In a small double-acting air cylinder, this piece guides the piston rod where it leaves the bore, and keeps the rod seal in place. Sizes run from the floor of the 16 mm bore.

- Pocket in that floor, in aluminium 6063-T6: 11 H7, 7 mm deep, with a 0.3 mm lead-in at its mouth.
- A rod seal, 2.3 mm high, stands on the pocket's floor and must stay there without being squeezed.
- Rod: 7.96 mm, ground, sliding 3.1 mm once a second.
- At the end of each forward stroke a urethane washer, 8 x 14 x 2, lands here and then presses with 141 N, which squeezes it by 0.1 mm. With the air throttles wide open the blow squeezes it by 0.5 mm. The load must not reach the seal.
- Air enters the bore from the side, 0.5 to 2.5 mm above the floor, and must get under the washer to start the return stroke.
- Greased at assembly, no later service. 400 a year.

Guide and stop can be one flanged piece. Phosphor bronze runs well on a ground steel rod with little grease, and it is turned from bar with seat and bore in one chucking, so the two are concentric.

The seat is 11.04 mm, a 0.04 mm press. That closes the 8.02 mm bore by about 0.02, which leaves 0.04 mm on the rod's diameter. The seat goes 4.5 mm into the pocket and leaves 2.5 mm for the 2.3 mm seal.

A flange of 14 x 2 rests on the bore's floor and carries the washer's load there, so nothing pushes on the seal. The steady thrust gives about 141/35 = 4 MPa. The hardest blow squeezes the washer five times as far, so it brings at least 5 x 141 = 705 N, or 20 MPa. The aluminium yields at about 170 MPa, which leaves ample room for urethane that stiffens as it is squeezed. The flange leaves a 1 mm ring of free space in the bore for the incoming air. A slot 1.6 wide and 0.5 deep across its face leads that air under the washer. Edges are chamfered 0.3.

The model, in CadQuery:

```python
"""Rod bush. z = 0 is the face that the washer strikes; z runs into the pocket, and the bore's floor is at z = 2."""

import cadquery as cq

POCKET_D = 11
CHAMFER = 0.3
GUIDE_D = 8
BUSH_D, BUSH_BORE = POCKET_D + 0.04, GUIDE_D + 0.02  # u6 in the H7 pocket; the press fit closes the bore by 0.02
BUSH_L, BUSH_FLANGE_D, BUSH_FLANGE_T = 6.5, 14, 2
AIR_SLOT_W, AIR_SLOT_DEPTH = 1.6, 0.5  # lets the return stroke's air in under the washer

bush = (
    cq.Workplane("XY")
    .circle(BUSH_FLANGE_D / 2)
    .extrude(BUSH_FLANGE_T)
    .edges("%CIRCLE")
    .chamfer(CHAMFER)
    .faces(">Z")
    .workplane()
    .circle(BUSH_D / 2)
    .extrude(BUSH_L - BUSH_FLANGE_T)
    .faces(">Z")
    .edges()
    .chamfer(CHAMFER)
    .faces(">Z")
    .workplane()
    .hole(BUSH_BORE)
    .edges("%CIRCLE")
    .edges(cq.selectors.RadiusNthSelector(0))
    .chamfer(CHAMFER)
)
air_slot = cq.Workplane("XY").box(2 * BUSH_FLANGE_D, AIR_SLOT_W, AIR_SLOT_DEPTH, centered=(True, True, False))

result = bush.cut(air_slot)
```
